Short struts hold the top rail of an open load bay above the chassis rail. There are eight in each vehicle, 800 a year.

- Datum: the chassis rail's top face, 40 mm wide. The top rail's underside is 182 mm above it and 30 mm wide.
- The outer faces of both rails and the strut are flush.
- A thin side panel is fixed to the strut's inner side.
- The floor's edge lies 31 mm in from the outer face.
- If the load slides in a sharp turn, one strut may take 1,050 N sideways at its top.
- Both ends are closed by the rails once the frame is joined, and the frame is painted afterwards.

Bending at the foot governs: 1,050 N x 182 mm = 191 N m. Square tube of 25 x 25 x 2 mm has a modulus of about 1,230 mm³, so it sees 156 MPa, against 235 at yield for S235. It also gives the side panel a flat face to be welded to, and stays 6 mm clear of the floor's edge.

Each strut is sawn square to 182 mm. Since the rails seal both ends, air heated by the last weld would blow through the bead. A 4 mm vent in the outer wall, 25 mm above the foot, lets it out. The panel does not cover it there. At the vent the bending moment is already lower than at the foot. Left open, though, the vent takes in spray from the wheels, and water up to 23 mm deep would stand in the foot and rust its bare inside. So each vent is closed once the paint is dry, with a dab of polyurethane sealant that is pressed into the hole and smoothed over the paint around it. That makes eight dabs a vehicle. The model below shows the strut as it goes to the welder, before sealing.

CAD program (build123d, mm):

```python
"""Side upright."""

from build123d import *

LEFT = (-1, 0, 0)
RAIL, BAR, POST, LIGHT = 40, 30, 25, 20
TUBE_WALL = {RAIL: 2, BAR: 2, POST: 2, LIGHT: 1.5}
TUBE_INSIDE_R = 1
VENT_D, VENT_AT = 4, 25  # in tubes that are welded shut; sealed after painting
TOP_Z, DECK_Z = 565, 353
UPRIGHT_H = TOP_Z - BAR - DECK_Z


def square_tube(side, start=0.0, wall=None):
    """Section of stock tube, at z = start."""
    wall = wall or TUBE_WALL[side]
    with BuildSketch(Plane.XY.offset(start)) as section:
        RectangleRounded(side, side, TUBE_INSIDE_R + wall)
        RectangleRounded(side - 2 * wall, side - 2 * wall, TUBE_INSIDE_R, mode=Mode.SUBTRACT)
    return section.sketch


def on_wall(side, wall, places):
    """Places along one wall of a tube."""
    return [Plane(Vector(wall) * side / 2 + Vector(0, 0, z), z_dir=wall) for z in places]


side = POST
length = UPRIGHT_H

with BuildPart() as strut:
    extrude(square_tube(side), length)
    with Locations(*on_wall(side, LEFT, [VENT_AT])):
        Hole(VENT_D / 2, side / 2)

result = strut.part
```
